- Connects a drone's hub to its landing skid, splayed 20 degrees from upright.
- Datum: floor of the hub's socket, measured down the leg.
- Socket: 19.25 mm bore, 24 mm deep, with a 4.1 mm cross hole at 10 mm, parallel to the skid.
- Skid joint: 19.05 mm bore, with a 3 mm bolt at 288 mm, square to both leg and skid. The skid is 19.05 mm thick, its axis at 316 mm.
- A tank clamp with a 19.05 mm bore grips the leg at 104 mm.
- Landing: 460 N straight up at the skid, 100 mm outboard of the socket's mouth.
- Must be cheap to replace after a crash. 1,200 a year.

All three neighbours take a round bar of about 19 mm, so stock tube of 19.05 mm fits them as it comes. I saw it to length and drill it in one jig, which keeps the two holes square to each other and the spare part cheap.

A landing bends the leg at the socket's mouth by 460 N x 100 mm = 46 N m. With a 1.2 mm wall the tube has a section modulus of 283 mm³, so the stress is 163 MPa. 6061-T6 yields at about 240 MPa.

The upper hole is 4.1 mm and runs parallel to the skid. It therefore lies on the neutral axis of that bending and hardly weakens the tube. The lower one is 3.2 mm, at 288 mm.

At 306 mm the leg ends 0.6 mm short of the skid, so a length error can't hold the joint open. The tube is anodised against crop spray.

The part in CadQuery (millimetres):

```python
"""Leg."""

import math
import cadquery as cq

ARM_Z = 343                       # arm axes above the ground
PLATE_T = 2.66
CLAMP_H = 19
DECK_Z = ARM_Z - CLAMP_H          # top of the lower plate
BELLY_Z = DECK_Z - PLATE_T
LEG_D = 19.05
LEG_WALL = 1.2
LEG_SPLAY = 20
SHOE_D = 26
SKID_Z = SHOE_D / 2
LEG_SPAN = (BELLY_Z - SKID_Z) / math.cos(math.radians(LEG_SPLAY))
MOUNT_SEAT = -12
MOUNT_BOLT = -22
LEG_L = 306
TEE_LEG_BOLT = 28

PIN_HOLE = 4.1


def tube(d, wall, length, holes=(), hole_d=PIN_HOLE):
    """A tube along x from 0, with cross holes along y."""
    part = cq.Workplane("YZ").circle(d / 2).circle(d / 2 - wall).extrude(length)
    pins = (
        cq.Workplane("XZ")
        .pushPoints([(x, 0) for x in holes])
        .circle(hole_d / 2)
        .extrude(d, both=True)
    )
    return part.cut(pins)


LEG_HOLES = [MOUNT_SEAT - MOUNT_BOLT, LEG_SPAN + MOUNT_SEAT - TEE_LEG_BOLT]

plain = tube(LEG_D, LEG_WALL, LEG_L, LEG_HOLES[:1])
leg = plain.cut(
    cq.Workplane("XY").center(LEG_HOLES[1], 0).circle(3.2 / 2).extrude(LEG_D, both=True)
)

result = leg
```
